Design the rear closure of a spring balancer on a welding robot. It bolts to an aluminium housing whose end ring is 356 mm outside and 294 mm inside, with ten M8 threads on a 330 mm circle. Taking that joint face as datum, the 252 mm piston comes back to 50 mm behind it, and the 30 mm head of its centre screw to 70 mm. In service the closure keeps out spatter and bears no spring load. For repair, though, a fitter must be able to take the springs' 5.5 kN off the pivot pins with hand tools, and a spring press must be able to reach the piston through it. Production is 800 a year.

A shallow dished lid, sand-cast in A356, follows the piston's shape with a wall of about 10 mm. Its floor slopes away behind the piston and leaves 4 mm at the rim. A raised centre gives the screw head 6 mm, so the whole lid need not be deeper.

The flange is 20 mm thick between its milled joint face and the spot-faced seats of the ten M8 screws. A tapped M12 hole goes through the centre: a screw in it pushes on the piston's screw and takes the springs' load off the pins. The wall there is 10 mm, and 5.5 kN over that length of thread is light for the alloy. Left open, this hole lets spatter in, so in service a set screw M12 x 12 with locking fluid shuts it. It sits flush with the outside, where its tip stays 4 mm short of the piston's screw; the fitter takes it out to put the long screw in. Six M6 holes on a 170 mm circle serve the spring press and are shut with short screws afterwards. Everything outside the joint face and the seats stays as cast and is painted.

The model, in FreeCAD:

```python
"""Balancer cap: x runs along the rod, from the housing's pivot axis. The joint face is at x = -90, and the lid lies behind it, toward -x."""

import math
import FreeCAD as App
import Part
from FreeCAD import Vector

CENTRE = (0, 0)
CLEAR = {3: 3.4, 4: 4.5, 5: 5.5, 6: 6.6, 8: 9, 10: 11, 12: 13.5, 16: 17.5, 20: 22, 24: 25}
AXIS = Vector(1, 0, 0)


def polar(radius, angle):
    return radius * math.cos(math.radians(angle)), radius * math.sin(math.radians(angle))


def ring(pcd, count):
    return [polar(pcd / 2, 180 / count + 360 * k / count) for k in range(count)]


CAN_REAR = -90
CAP_OUTLINE = [(0, -87), (178, -87), (177, -112, 4), (150, -114, 4), (149, -146, 18), (96, -164, 30), (58, -167, 3), (54, -176, 4), (0, -176)]
CAP_ROOM = [(0, -62), (140, -62), (141, -87), (139, -140, 12), (94, -154, 25), (48, -157, 3), (44, -166, 3), (0, -166)]
CAP_SCREWS, PRESS_SCREWS, PRESS_LEVEL = ring(330, 10), ring(170, 6), -163  # the second ring shuts the holes for the spring press


def figure(corners):
    """A face from corners (u, v), or (u, v, radius) where they are rounded."""
    points = [Vector(c[1], c[0], 0) for c in corners]
    bends = []
    for i, corner in enumerate(corners):
        p = points[i]
        if len(corner) == 2:
            bends.append([p])
            continue
        r = corner[2]
        back = (points[i - 1] - p).normalize()
        onward = (points[(i + 1) % len(points)] - p).normalize()
        half = back.getAngle(onward) / 2
        reach = r / math.tan(half)
        middle = p + (back + onward).normalize() * (r / math.sin(half) - r)
        bends.append([p + back * reach, middle, p + onward * reach])
    edges = []
    for bend, following in zip(bends, bends[1:] + bends[:1]):
        if len(bend) == 3:
            edges.append(Part.Arc(*bend).toShape())
        edges.append(Part.LineSegment(bend[-1], following[0]).toShape())
    return Part.Face(Part.Wire(edges))


def turned(profile):
    """A profile of (radius, level) revolved about the x axis."""
    return figure(profile).revolve(Vector(0, 0, 0), AXIS, 360)


def cylinders(level, points, d, length):
    """Round cutters from a level along x; a negative length runs toward -x."""
    direction = AXIS if length > 0 else -AXIS
    return [Part.makeCylinder(d / 2, abs(length), Vector(level, y, z), direction) for y, z in points]


body = turned(CAP_OUTLINE)
cores = turned(CAP_ROOM)

seats = [
    *cylinders(CAN_REAR, [CENTRE], 372, 4),  # joint face
    *cylinders(CAN_REAR - 20, CAP_SCREWS, 20, -5),  # screw seats
    *cylinders(PRESS_LEVEL, PRESS_SCREWS, 16, -4),  # press seats
]
# In service a set screw M12 x 12 shuts the jack hole, flush with the outside
holes = [
    *cylinders(CAN_REAR, CAP_SCREWS, CLEAR[8], -26),  # screws
    *cylinders(CAP_OUTLINE[-1][1], [CENTRE], 12, 14),  # jack, M12
    *cylinders(PRESS_LEVEL, PRESS_SCREWS, 6, 14),  # press, M6
]

part = body.cut(cores)
for cutter in seats + holes:
    part = part.cut(cutter)

result = part
Part.show(result)
```
